A spin coater's lid hangs from three height-setting screws, and at each of them a block on the lid must hold the screw's tip captive while letting it turn. The tip is 4 mm across and 9.5 mm long below a shoulder; a 0.8 mm washer lies under the shoulder, and a retaining clip, 7 mm across and 0.6 mm thick, has its upper face 7.6 mm below the shoulder and can only be pushed on sideways, from the lid's middle. The block stands on the lid's flat top, centred 139.5 mm from the lid's axis, between a window that ends at 130 mm and a hinge that begins at 155 mm, over two 3.4 mm holes set 9 mm to either side of the tip. A 50 N push on the open lid's edge loads one tip with up to 63 N along its axis, solvent vapour is present, and 360 blocks a year are needed.

The block is a thrust bearing for a slow hand screw. I mill it from 6061, with outline, slot and holes cut from the underside, and anodise it.

It measures 19 x 26 x 9 mm. The 19 mm lies along the lid's radius, so the block starts right at the window's edge without covering it.

The tip turns in a 4.2 mm hole. Below, a slot 9 mm wide and 2.5 mm high runs in from the side that faces the lid's middle, so the clip can be pushed on once the tip is through. Above the slot 6.5 mm of metal remains. The end play is then 7.6 - 0.8 - 6.5 = 0.3 mm, enough to turn freely with little rattle. Washer and block fill 9.8 mm, so the 9.5 mm tip never touches the lid.

Two M3 threads enter from below, 6.5 mm deep. They stop 2.5 mm short of the top, so drips can't enter them from above.

The model, in build123d:

```python
"""Lid block."""

from build123d import *

UP, DOWN = (Align.CENTER, Align.CENTER, Align.MIN), (Align.CENTER, Align.CENTER, Align.MAX)
FLIP = Rot(180, 0, 0)
LID_BLOCK = (19, 26, 9)
BLOCK_SCREW_PITCH = 18
CLIP_SLOT_W = 9
CLIP_SLOT_H = 2.5
TIP_HOLE = 4.2
BLOCK_THREAD_L = 6.5


def holes(places, diameter, depth):
    """Holes that run along -z of each place."""
    with Locations(*places):
        Cylinder(diameter / 2, depth, align=DOWN, mode=Mode.SUBTRACT)


def circle_of(radius, count, z=0, start=0):
    return [Rot(0, 0, start + 360 * k / count) * Pos(radius, 0, z) for k in range(count)]


BLOCK_SCREWS = circle_of(BLOCK_SCREW_PITCH / 2, 2, start=90)

with BuildPart() as lid_block:
    Box(*LID_BLOCK, align=UP)
    holes([(0, 0, LID_BLOCK[2])], TIP_HOLE, LID_BLOCK[2])
    with BuildSketch():  # the clip slides in from the lid's middle
        SlotCenterPoint((-LID_BLOCK[0] / 2, 0), (0, 0), CLIP_SLOT_W)
    extrude(amount=CLIP_SLOT_H, mode=Mode.SUBTRACT)
    holes([screw * FLIP for screw in BLOCK_SCREWS], 3, BLOCK_THREAD_L)

result = lid_block.part
```
